The drone's two elevons are hollow, and each is closed by two skins. Ideally one skin fits everywhere, since we need 800 a year.

Datum is the hinge line at the elevon's middle. The elevon is 648 long and ends 60 behind the line. Its faces continue the wing's, tapering at 6° each to a sharp edge. The wing's recess leaves room for a nose of up to 7 mm radius about the hinge line. End ribs take up 3 at each end and have plugs that reach inside. An 8 mm aluminium tube with a 0.5 wall, 15.4 behind the line, is bonded between the skins.

At ±108 a hinge arm, 4 × 4 in section, enters through the nose to the hinge line. The elevon swings 25° each way.

A stalled servo twists the elevon with 2 N m. It works outdoors, in sun and rain.

One part for four places works if the section is symmetrical and the hinge openings are equally far from the middle. Both hold here, so I split the elevon at its mid-plane and form a single half shell in ABS, then drill and paint it. It is only about 6 mm deep, which suits vacuum forming. The sheet comes out evenly thick, so the mating face is sanded flat before drilling, which tapers the last 6 mm to the sharp edge.

The nose is an arc of 6.3 mm radius about the hinge line. It runs straight into the 6° faces, so the gap to the wing stays constant as the elevon swings.

The wall is 0.6 mm. The closed section encloses about 400 mm², so 2 N m gives 2,000/(2 × 400 × 0.6) = 4 MPa of shear if the skins carry it alone. ABS is strong enough for that, but the flat faces, 54 mm wide, would buckle at about 5 × 2,200 × (0.6/54)² = 1.4 MPa, so the elevon needs its tube. Bonded along its length, the tube is about twice as stiff in twist as the skins (4.5 against 2.3 N m²) and leaves them a third of the load, or 1.4 MPa. It also narrows the widest flat to 39 mm, which buckles at 2.6 MPa.

The openings for the arms are 10 mm across. At 25° the arm's corner reaches 4.8 mm from the opening's centre, so 5 mm just clears it. The skin is 641.8 long and ends 0.1 mm short of each end rib.

The model, in build123d:

```python
"""Elevon skin."""

import math
from build123d import *

GLUE, SEAM = 0.1, 0.08  # a bond line, and half of that between two skins
WING_WALL = 0.6
WING_SWEEPS = (31.7, 23.7)  # leading and trailing edge
WEDGE = 0.096  # slope of each side toward the trailing edge
ELEVON_L = 648
ELEVON_CHORD = 60
ELEVON_RIB = 3
MIDDLE_HINGES = (ELEVON_L / 3, 2 * ELEVON_L / 3)
NOSE_HOLE_D = 10


def straight(*points):
    return [Edge.make_line(a, b) for a, b in zip(points, points[1:])]


ELEVON_ANGLE = math.atan(WEDGE / math.cos(math.radians(WING_SWEEPS[1])))
ELEVON_R = ELEVON_CHORD * math.sin(ELEVON_ANGLE)


def elevon_outline(depth, tail=0.0):
    """The elevon's section in the YZ plane, round about the hinge; it ends where it is tail thick."""
    r = ELEVON_R - depth
    y, z = r * math.sin(ELEVON_ANGLE), r * math.cos(ELEVON_ANGLE)
    end = y + (z - tail / 2) / math.tan(ELEVON_ANGLE)
    back = [(0, end, tail / 2), (0, end, -tail / 2)] if tail else [(0, end, 0)]
    return Face(Wire([Edge.make_three_point_arc((0, y, -z), (0, -r, 0), (0, y, z)), *straight((0, y, z), *back, (0, y, -z))]))


FORE = Rot(90, 0, 0)


def bore(plane, d, reach=4):
    """A hole through a skin, square to it."""
    return Solid.make_cylinder(d / 2, 2 * reach, plane.offset(-reach))


def elevon_skin_holes():
    """Plane and diameter of the holes in the elevon's nose, in which it swings about the hinge arms."""
    return [(Plane(Pos(x - ELEVON_L / 2, 2 - ELEVON_R, 0) * FORE), NOSE_HOLE_D) for x in MIDDLE_HINGES]


length = ELEVON_L - 2 * (ELEVON_RIB + GLUE)
with BuildPart() as skin:
    extrude(elevon_outline(0), amount=length / 2, both=True)
    extrude(elevon_outline(WING_WALL), amount=length / 2, both=True, mode=Mode.SUBTRACT)
    split(bisect_by=Plane.XY.offset(SEAM))
    add([bore(*hole) for hole in elevon_skin_holes()], mode=Mode.SUBTRACT)

result = skin.part
```
